In a small rotary air motor, a steel vane must hold air on either face while it sweeps a closed chamber. Design its sealing surface.

Measured from the shaft axis and mid-chamber:
- Steel: 8 mm hub, sloping out from ±7.5 to 9.8 mm flanges, 0.5 mm thick, at its ends (±10). One blade, 2.2 mm thick, reaches 12 mm from the axis and ±8 along it, with two 3 mm holes 8 mm apart.
- Chamber: 28 mm bore, flat end walls at ±10, corner radius 1.5. At +7 the bore opens by 0.4 all round, to 28.8 mm diameter, tapering over 1.2 each way.
- Shaft openings in the end walls are 10.8 mm across their chamfers.
- A fixed seal rubs on the hub, which must be 10 mm in diameter there and may widen to 13 mm over the last 2.5 mm.
- Pressure 0.15 to 0.7 MPa, proof 1.05; mean speed up to 1,290°/s; greased; 5 to 60 °C.
- 3,000 a year.

Separate strips would meet at corners and leak there, so one nitrile skin covers hub and blade. It is pressed and cured on the primed steel, and joins through the blade's two holes, so it is keyed as well as bonded.

The skin makes the vane 4 mm thick and stops 0.4 mm short of the walls; as its outer edge is flat and the bore round, only 0.25 mm of that is left at the vane's two faces. Two lips, 2.2 mm apart, cross that gap and stand 0.3 mm beyond it. They are squeezed by that much on the end walls, and by 0.34 mm on the bore, which is nearer where they stand, 1.1 mm off the middle. Each tapers from 1.3 mm at the root to 0.3 mm at the tip: a narrow tip keeps drag low, and the wide root resists rolling over under air and friction. The lips also follow the opened joint at +7, which would otherwise be a way past the vane.

At each end the hub widens to 13 mm. Its sealing land runs from 10.9 to 13 mm diameter, just outside the chamfered shaft opening, and is also squeezed 0.3 mm.

The part in CadQuery (millimetres):

```python
"""Vane seal."""

import cadquery as cq

collar_len = 3.5
housing_sunk = 2  # pilot depth in the collar
joint_z = housing_sunk - collar_len
joint_recess_depth = 1.5
split_z = joint_z + joint_recess_depth
bore_d, chamber_len, chamber_corner = 28, 20, 1.5
chamber_z = -7
flare, flare_len = 0.4, 1.2  # lead-in at the mouth of each half; the vane's lips and the fixed seal are moulded to follow it
half_chamber = chamber_len / 2
core_d, flange_d, flange_len = 8, 9.8, 0.5  # steel hub inside the rubber
blade_t, blade_inset, blade_key_d, blade_key_pitch = 2.2, 2, 3, 8  # steel blade inside the rubber
vane_t, vane_gap = 4, 0.4
lip_pitch, lip_squeeze = 2.2, 0.3
lip_land, lip_root = 0.3, 1.3  # 70 Shore A; the sloped flanks keep a lip upright against the air and the wall's drag
hub_d = 10  # over the rubber
skirt_d, skirt_bore, skirt_len = 13, 10.9, 2.5  # the sleeve widens at each end, to seal on the flat wall outside the gland's chamfer


def pair(pitch):
    return (-pitch / 2, pitch / 2)


core_end = [(core_d / 2, half_chamber - skirt_len), (flange_d / 2, half_chamber - flange_len), (flange_d / 2, half_chamber), (0, half_chamber)]
sleeve_end = [(hub_d / 2, half_chamber - skirt_len), (skirt_d / 2, half_chamber), (skirt_d / 2, half_chamber + lip_squeeze),
              (skirt_bore / 2, half_chamber + lip_squeeze), (flange_d / 2, half_chamber), (0, half_chamber)]
lip_section = [(-vane_gap, -lip_root / 2), (lip_squeeze, -lip_land / 2), (lip_squeeze, lip_land / 2), (-vane_gap, lip_root / 2)]  # (beyond the chamber's walls, across the vane)


def chamber_outline(inner, grow, flared=True, y=0):
    """The chamber's half section from a radius outward, grown or shrunk on its three walls."""
    r, z, corner = bore_d / 2 + grow, half_chamber + grow, max(chamber_corner + grow, 0.8)
    split = split_z - chamber_z
    outline = (
        cq.Workplane("XZ", origin=(0, y, 0))
        .moveTo(inner, -z)
        .lineTo(r - corner, -z)
        .tangentArcPoint((corner, corner))
    )
    if flared:
        outline = outline.lineTo(r, split - flare_len).lineTo(r + flare, split).lineTo(r, split + flare_len)
    return outline.lineTo(r, z - corner).tangentArcPoint((-corner, corner)).lineTo(inner, z).close()


def both_ends(end):
    """Half an outline, joined to its mirror image across the first axis."""
    return [*[(r, -z) for r, z in end[::-1]], *end]


def turned(outline):
    """The solid of a turned outline, about the Z axis."""
    return cq.Workplane("XZ").polyline(outline).close().revolve(360, (0, 0, 0), (0, 1, 0))


def vane_core():
    """The steel hub and blade that the rubber is bonded to, as cast."""
    blade = (
        chamber_outline(0, -blade_inset, flared=False)
        .pushPoints([((core_d + bore_d) / 4 - blade_inset / 2, z) for z in pair(blade_key_pitch)])
        .circle(blade_key_d / 2)
        .extrude(blade_t / 2, both=True)
    )
    return blade.union(turned(both_ends(core_end)))


def vane_seal_outside():
    """A skirted sleeve on the hub and a skin on the blade, with two tapered lips that press on the bore and both end walls."""
    rubber = turned(both_ends(sleeve_end)).union(chamber_outline(0, -vane_gap).extrude(vane_t / 2, both=True))
    for y in pair(lip_pitch):
        sections = [chamber_outline((skirt_bore + skirt_d) / 4, grow, y=y + across).val() for grow, across in lip_section]
        rubber = rubber.union(cq.Workplane(obj=cq.Solid.makeLoft(sections, True)))
    return rubber


result = vane_seal_outside().cut(vane_core())
```
